In a robot's wrist, short shafts link a miter gear to a spur gear. Two places need one, and a single design should serve both. The datum is the point where the miter's axes cross.

- Miter: bore 14 mm, hub from 15 to 29, 5 mm key.
- Two ball bearings 6002 (15 × 32 × 9), from 36 to 45 and from 87 to 96. The first goes on from the spur gear's end.
- Spur gear: bore 15 mm, from 96 to 116, 5 mm key; it must not creep off.
- A cover's inner face lies at 120.
- Torque up to 25 N m at 2,850 rpm in one place (the flange's peak of 1,950 N m / 181 in the reducer × 70 / 30 in the spur gears); less torque at up to 6,600 rpm in the other. Both reverse constantly, in oil.
- 3,000 a year.

At the heavier place the weakest section is the miter's seat: a 14 mm shaft with a keyseat 3 deep leaves an 11 mm circle, and 25 N m makes 16 × 25,000 / (π × 11³) = 96 MPa. The load reverses, so I take tempered 42CrMo4 rather than plain steel.

A 20 mm collar from 29 to 36 sits between miter and first bearing and gives each a shoulder, which fixes where the miter meshes. From there one diameter, 15.01 mm, runs to the end at 119. It suits both bearings and the spur gear, so these three go on from that side. It is 0.01 mm over their bores, so the bearings are pressed on and the gear is warmed first. A circlip groove at 116 keeps the gear on, and the shaft ends 1 mm short of the cover.

At 6,600 rpm the seats have to be concentric. Both ends keep their centre holes, so the shaft is turned and finished between centres.

CAD program (CadQuery, mm):

```python
"""Cross shaft."""

import math
import cadquery as cq

KEY = {5: (5, 3)}  # width: height, depth in the shaft
CIRCLIP = {15: (14.3, 1)}  # DIN 471: groove, thickness
TIGHT = 0.02
SNUG = 0.01
CENTRE_HOLE = 3
LEAD = 0.3

CROSS_BEARINGS = [36, 87]
CHEEK_FLOOR = 96
CHEEK_FACE = 120
CROSS_SHAFT_KEYS = [(14, 22, 5, 12), (15, 107, 5, 12)]  # shaft diameter, z, width, length
SIDE_WHEEL_Z1 = 20

z0, z1 = 15, CHEEK_FACE - 1
r_lower, r_collar, r_upper = (14 + TIGHT) / 2, 20 / 2, (15 + SNUG) / 2

shaft = (
    cq.Workplane("XZ")
    .polyline([
        (0, z0),
        (r_lower - LEAD, z0),
        (r_lower, z0 + LEAD),
        (r_lower, 29),
        (r_collar - LEAD, 29),
        (r_collar, 29 + LEAD),
        (r_collar, CROSS_BEARINGS[0] - LEAD),
        (r_collar - LEAD, CROSS_BEARINGS[0]),
        (r_upper, CROSS_BEARINGS[0]),
        (r_upper, z1 - LEAD),
        (r_upper - LEAD, z1),
        (0, z1),
    ])
    .close()
    .revolve(360, (0, 0, 0), (0, 1, 0))
)

# keyseats
for d, z, width, length in CROSS_SHAFT_KEYS:
    height, depth = KEY[width]
    key = (
        cq.Workplane("YZ", origin=(d / 2 - depth, 0, z))
        .slot2D(length, width, 90)
        .extrude(height)
    )
    shaft = shaft.cut(key)

# circlip groove beside the side wheel's hub
root, thick = CIRCLIP[15]
groove = (
    cq.Workplane("XY", origin=(0, 0, CHEEK_FLOOR + SIDE_WHEEL_Z1))
    .circle(root / 2 + 10)
    .circle(root / 2)
    .extrude(thick + 0.1)
)
shaft = shaft.cut(groove)

# centre holes
for z, way in ((z0, 1), (z1, -1)):
    centre_hole = (
        cq.Workplane("XZ")
        .polyline([
            (0, z),
            (CENTRE_HOLE * math.tan(math.radians(30)), z),
            (0, z + way * CENTRE_HOLE),
        ])
        .close()
        .revolve(360, (0, 0, 0), (0, 1, 0))
    )
    shaft = shaft.cut(centre_hole)

result = shaft
```
